Design the moving part of a hand-set slide. It carries the customer's load along two 12 mm shafts, pushed by a nut. Origin: screw axis, mid-length; z points to the fixed machine plate.

- Liners on the shafts at y = ±21: 14 mm outside, 27 mm long, slit. Each has a rib 14.6 × 2.8 mm round its middle and a 3 mm pip, 7.8 mm from the shaft's axis, pointing to +z. Running play of 0.07 mm must be adjustable.
- Nut: 31.6 high (z) × 16 × 19.5 mm, with two M5 screws at z = ±10.5 reaching 8 mm beyond it. It enters from the +x end.
- Lead screw: 10 mm, passes right through.
- Load: flat face at z = -16, two M6 screws at y = ±36.5.
- Plate at z = 18, not to be touched.
- End supports 80 mm apart; travel of 45 mm or more.

Loads are 2,500 N towards the plate and 600 N along the screw. Dust, no grease. 2,000 a year.

With 80 mm between the supports and 45 mm of travel, up to 35 mm of length is free. I use 30 mm, which covers the liners and gives 50 mm of travel. The top stays 2 mm clear of the plate.

Milled 6061-T6, anodised, keeps both liner bores parallel in one piece. Each 14 mm bore has a 14.8 × 3 mm groove for the rib and a 3.5 mm hole for the pip, so the liner can neither slide nor turn. Slits 1.5 mm wide run from the bores to the sides. Four M5 screws draw them in slightly to take up the play.

The nut's pocket is 16.5 mm wide, 20 mm deep and open at top and bottom, so an end mill runs straight through. The 10 mm floor behind it takes the nut's M5 threads and an 11 mm passage for the screw.

The M6 load threads are 14 mm deep and stop short of the slit.

The model, in build123d:

```python
"""Carriage."""

from build123d import *

CLEAR = {3: 3.4, 4: 4.5, 5: 5.5, 6: 6.6}  # clearance holes, ISO 273
CORE = {3: 2.5, 4: 3.3, 5: 4.2, 6: 5, 8: 6.8}  # tap drills
BLOCK_L, BLOCK_W, BLOCK_H, EDGE = 30, 85, 32, 0.5
CARRIAGE_TOP = 16
AXIS_Z = BLOCK_H - CARRIAGE_TOP
SHAFT_PITCH = 42
SLIT = 1.5
PINCH_D = 5
PINCH_GRID = (19, 64)
HEAD_BORE, HEAD_DEPTH = 9, 6
PINCH_TAP, PINCH_DRILL = 27.5, 29.5
LOAD_D, LOAD_PITCH, LOAD_TAP = 6, 73, 14  # M6 threads for the load
LOAD_BORE, LOAD_DEPTH = 10, 6
POCKET_W, POCKET_L = 16.5, 20
PASSAGE = 11  # round the lead screw behind the nut
LINER_D = 14
GROOVE_D = 14.8
GROOVE_W = 3
PIP_HOLE = 3.5
NUT_SCREW_PITCH = 21
DOWN = (Align.CENTER, Align.CENTER, Align.MAX)


def slit_block(top, bore):
    """The plain block with its two slit bores and the holes for four pinch screws."""
    with BuildPart() as block:
        with Locations((0, 0, top)):
            Box(BLOCK_L, BLOCK_W, BLOCK_H, align=DOWN)
        chamfer(block.edges(), EDGE)
        with BuildSketch(Plane.YZ):
            with GridLocations(SHAFT_PITCH, 0, 2, 1):
                Circle(bore / 2)
            with GridLocations(BLOCK_W, 0, 2, 1):
                Rectangle(BLOCK_W - SHAFT_PITCH, SLIT)
        extrude(amount=BLOCK_L, both=True, mode=Mode.SUBTRACT)
        with Locations((0, 0, top)), GridLocations(*PINCH_GRID, 2, 2):
            CounterBoreHole(CLEAR[PINCH_D] / 2, HEAD_BORE / 2, HEAD_DEPTH, top)
            Hole(PINCH_D / 2, PINCH_TAP)
            Hole(CORE[PINCH_D] / 2, PINCH_DRILL)
    return block.part


with BuildPart() as carriage:
    add(slit_block(CARRIAGE_TOP, LINER_D))
    with Locations((BLOCK_L / 2, 0, 0)):
        Box(2 * POCKET_L, POCKET_W, BLOCK_H, mode=Mode.SUBTRACT)
    flanks = carriage.faces().filter_by(Axis.Y).filter_by_position(Axis.Y, -POCKET_W, POCKET_W)
    chamfer(flanks.edges().filter_by_position(Axis.X, 0, BLOCK_L), EDGE)
    with Locations(Plane.YZ):
        Hole(PASSAGE / 2)
        with GridLocations(0, NUT_SCREW_PITCH, 1, 2):
            Hole(PINCH_D / 2)
        with GridLocations(SHAFT_PITCH, 0, 2, 1):
            Cylinder(GROOVE_D / 2, GROOVE_W, mode=Mode.SUBTRACT)
    with Locations((0, 0, CARRIAGE_TOP)):
        with GridLocations(0, SHAFT_PITCH, 1, 2):
            Hole(PIP_HOLE / 2, CARRIAGE_TOP)
        with GridLocations(0, LOAD_PITCH, 1, 2):
            CounterBoreHole(CORE[LOAD_D] / 2, LOAD_BORE / 2, LOAD_DEPTH)
    with Locations((0, 0, -AXIS_Z)), GridLocations(0, LOAD_PITCH, 1, 2):
        Hole(LOAD_D / 2, LOAD_TAP)

result = carriage.part
```
